- Closes the underside of a micro servo, supports its circuit board and lets the lead out.
- Datum: middle of the cover's underside, z up; mm. The servo passes a 23.6 x 12.5 opening.
- Case above: 23.2 x 12.1 at z 5.6, with a rebate 17.1 long, 11.2 wide and 0.65 deep inside its long walls.
- Screws: 1.0, at x ±10.45, y ±4.9, heads 1.9 x 0.83 underneath, not to stand proud.
- Board: 20.8 x 9.8, its corners cut away to 1.45 from the screws' axes, underside at z 1.95. At +x it must be held up against the motor. At -x stays from above already set its level.
- Motor: a can of 10 diameter with flats 8 apart along x, centred at x 6.33, y 0, from z 2.75 up.
- Lead: three 1.15 wires, 1.2 apart, leave through the -x wall under a tongue 3.6 wide that ends at z 1.85. They must not pull out.
- Indoors, with dust and hair about. 200,000 a year.

The cover is a shallow tray, moulded in PA6-GF30 with a 0.8 mm floor and 0.9 mm walls. Corner recesses 1.0 mm deep sink the screw heads by 0.17 mm.

The recesses are deeper than the floor and would leave a skin of about 0.1 mm at the foot of each screw post, so a ledge there thickens it to 0.8 mm. The two ledges at +x rise to z 1.97 and press the board up by 0.02 mm. The two at -x stop at 1.8 mm, 0.15 mm short of the board, because pushing against the stays there would bend it.

The end wall has a notch 3.7 mm wide with a groove for each wire, its floor at z 0.9. Under the tongue that leaves 0.95 mm for a 1.15 mm wire, a squeeze of a sixth, and the grooves keep the wires side by side. Lips 0.4 mm thick and 0.5 mm high on the long walls enter the rebate, so dust meets a step instead of a straight gap.

The model, in CadQuery:

```python
"""Bottom cover."""

import math
import cadquery as cq

CASE_L, CASE_W, CORNER_R = 23.2, 12.1, 0.4
DRAFT, LIP_DRAFT = 0.5, 3
LOW_SEAM = 5.6
SEAM_BREAK = 0.06
EDGE_R = 0.12
NOTCH, NOTCH_DEPTH = 2.3, 1.0
SCREW_X, SCREW_Y = 10.45, 4.9
WALL = 0.9
FLOOR_T = 0.8
POST_R = 1.25
SCREW_CLEAR_D = 1.15
LIP_T = 0.4
LIP_H = 0.5
LIP_L = 17.0
LEDGE_GAP = 0.15
LEAD_IN, INSIDE_R = 0.15, 0.25
WIRE_D, WIRE_PITCH = 1.15, 1.2
SLOT_W = 3.7
SLOT_H = 0.95
GROOVE_H = 0.25
WIRE_Z = FLOOR_T + WIRE_D / 2
SILL_Z = WIRE_Z - SLOT_H / 2
BOARD_Z = FLOOR_T + WIRE_D
CRUSH = 0.02
SCREWS = [(i * SCREW_X, j * SCREW_Y) for i in (-1, 1) for j in (-1, 1)]


def level(z):
    return cq.Workplane("XY", origin=(0, 0, z))


def rounded(length, width, radius):
    return cq.Sketch().rect(length, width).vertices().fillet(radius)


def corner_blocks(reach, radius, start, height, angle=0):
    """Four blocks that come in from the corners to reach past each screw's axis."""
    out = 2.0
    side = 2 * (reach + out)
    block = cq.Workplane("XY").placeSketch(rounded(side, side, radius)).extrude(height, taper=angle).val()
    return (
        level(start)
        .rarray(2 * (SCREW_X + out), 2 * (SCREW_Y + out), 2, 2)
        .eachpoint(lambda loc: block.moved(loc), True)
    )


def room():
    """The room between the walls and the four screw posts."""
    height = LOW_SEAM - FLOOR_T
    post_foot = POST_R + height * math.tan(math.radians(DRAFT))
    return (
        level(LOW_SEAM)
        .rect(CASE_L - 2 * WALL, CASE_W - 2 * WALL)
        .extrude(-height, taper=DRAFT)
        .faces("<Z")
        .edges()
        .fillet(INSIDE_R)
        .cut(corner_blocks(post_foot, post_foot, FLOOR_T, height, DRAFT))
    )


def lead_notch():
    """The notch in the cover's end wall, with a groove for each wire in its sill."""
    grooves = (
        cq.Workplane("YZ", origin=(-CASE_L / 2, 0, SILL_Z + WIRE_D / 2))
        .rarray(WIRE_PITCH, 1, 3, 1)
        .circle(WIRE_D / 2)
        .extrude(1.5 * WALL, both=True)
    )
    slot = (
        level(SILL_Z + GROOVE_H)
        .center(-CASE_L / 2, 0)
        .rect(3 * WALL, SLOT_W)
        .extrude(LOW_SEAM, taper=-DRAFT)
    )
    return slot.union(grooves)


notch_reach = NOTCH - (CASE_L / 2 - SCREW_X)
cover = (
    level(LOW_SEAM)
    .placeSketch(rounded(CASE_L, CASE_W, CORNER_R))
    .extrude(-LOW_SEAM, taper=DRAFT)
    .faces(">Z")
    .edges()
    .chamfer(SEAM_BREAK)
    .faces("<Z")
    .edges()
    .fillet(EDGE_R)
    .cut(room())
)

# Four ledges roof the recesses of the screw heads. Two press the board against the motor; the two beside the stays keep clear, so as not to bend it
clear_h = BOARD_Z - LEDGE_GAP - FLOOR_T
press_h = BOARD_Z + CRUSH - FLOOR_T
ledges = (
    level(FLOOR_T)
    .box(CASE_L - WALL, CASE_W - WALL, clear_h, centered=(True, True, False))
    .union(level(FLOOR_T).box((CASE_L - WALL) / 2, CASE_W - WALL, press_h, centered=(False, True, False)))
    .intersect(corner_blocks(notch_reach + FLOOR_T, POST_R + FLOOR_T / 2, FLOOR_T, press_h))
)
cover = cover.union(ledges)
cover = cover.cut(corner_blocks(notch_reach, notch_reach - LEAD_IN, 0, NOTCH_DEPTH))
cover = cover.cut(level(0).pushPoints(SCREWS).circle(SCREW_CLEAR_D / 2).extrude(LOW_SEAM))

# Stepped lips on the inner half of both side walls
lips = (
    level(LOW_SEAM)
    .rarray(1, CASE_W - 2 * WALL + LIP_T, 1, 2)
    .rect(LIP_L, LIP_T)
    .extrude(LIP_H, taper=LIP_DRAFT)
)
cover = cover.union(lips).cut(lead_notch())

result = cover
```
